- Centres the top of a pool cleaner's inner pipe inside its outer pipe, while water passes between the two.
- Datum: top face of the outer pipe, depths downward.
- Outer pipe: a pocket 9 mm deep, 35.4 mm across at its floor and slightly wider above. The bore that leads up to it is 34.6 mm across. A keyway 3.5 mm wide and about 0.8 mm deep runs down 5 mm from the top.
- Inner pipe: 28 mm outside, with a 0.5 mm chamfer at its tip, ending 0.5 mm down. It is pushed up from below, blind, and withdrawn whenever the valve is changed.
- A washer of 32.6 mm bore covers the pocket.
- The narrowest ring gap elsewhere has 130 mm²; keep more than that here.
- It must not turn. Loads are slight.
- Always wet, never in the sun.
- 30,000 a year, at the lowest cost.

A thin ring with three ribs centres the pipe and blocks little water. The ring's wall is 1.3 mm and the ribs are 2 mm wide, which leaves about 200 mm² around the pipe, well over the 130 mm² asked for.

The pipe arrives blind, so the ribs slope at both ends to guide it in. A pipe that lies against the bore is 3.3 mm off centre, and its tip then reaches 16.8 mm from the axis. It would catch on a mouth like the one at the ring's upper end, which is 33.1 mm across and so has a radius of only 16.5 mm. The lower mouth therefore flares at 45° to 34.2 mm across; that clears the tip, even with the ring's 0.14 mm of side play, and leaves the ring's lower edge 0.4 mm thick. The ribs' crests leave 0.25 mm a side, enough for the pipe to slide out again.

Outside, the ring is 35.2 mm across, and it is 8.5 mm high to stay below the washer. A 3 mm key on its upper half drops into the keyway and stops it turning.

There is no sun inside the pipe, so ABS will do and costs less than a weather-resistant grade. A plain two-plate injection mould, parted at half height with draft both ways, makes it.

CAD program (CadQuery, mm):

```python
"""Locator. Three ribs, ramped at both ends, find and centre the inner pipe; water passes between them.
The origin is on the axis at half height, 4.75 mm below the outer pipe's top face; Z points up toward that face."""

import math
import cadquery as cq

DRAFT = 0.75                            # degrees, on walls
CORE_DRAFT = 0.55                       # degrees, in bores
FIT = 0.25                              # running play between mouldings
PIPE_AT = 254
SLEEVE_TOP_AT = 402.9
PIPE_D, PIPE_END_WALL = 39, 3.6
FLANGE_T = 3
WASHER_T = 1.2
INNER_D = 28
SPACERS = 3
SPACER_T = 2
LOCATOR_H = 9
LOCATOR_WALL = 1.3
KEY_W, KEY_H = 3, 0.7                   # keeps the locator from turning in the pipe
FLANGE_AT = SLEEVE_TOP_AT + WASHER_T
PIPE_TOP_AT = FLANGE_AT + FLANGE_T
PIPE_TOP_BORE_R = PIPE_D / 2 - PIPE_END_WALL + (PIPE_TOP_AT - LOCATOR_H - PIPE_AT) * math.tan(math.radians(CORE_DRAFT))
LOCATOR_R = PIPE_TOP_BORE_R + 0.4


def turned(profile):
    """A body of revolution about Z through (r, z)."""
    return cq.Workplane("XZ").polyline(profile).close().revolve(360, (0, 0), (0, 1))


half, outer, crest = LOCATOR_H / 2 - FIT, LOCATOR_R - 0.1, INNER_D / 2 + FIT
mouth = outer - 0.48                    # at the lower end, clears the tip of a pipe that lies against the outer pipe's bore
rib = outer - INNER_D / 2 - LOCATOR_WALL / 2

bore = cq.Workplane("XY").circle(outer - LOCATOR_WALL).extrude(half, taper=-DRAFT)
ribs = (
    cq.Workplane("XY")
    .polarArray(INNER_D / 2 + rib / 2, 0, 360, SPACERS)
    .rect(rib, SPACER_T)
    .extrude(half, taper=DRAFT)
)
key = cq.Workplane("XY").center(-outer, 0).rect(2 * KEY_H, KEY_W).extrude(half, taper=DRAFT)

locator = (
    cq.Workplane("XY")
    .circle(outer)
    .extrude(half, taper=DRAFT)
    .cut(bore)
    .union(ribs)
    .cut(turned([(0, 0), (crest, 0), (crest, 1), (outer - 1.05, half), (0, half)]))
    .mirror("XY", union=True)
    .cut(turned([(0, 3 - half), (mouth - 3, 3 - half), (mouth, -half), (0, -half)]))
    .union(key)
)

result = locator
```
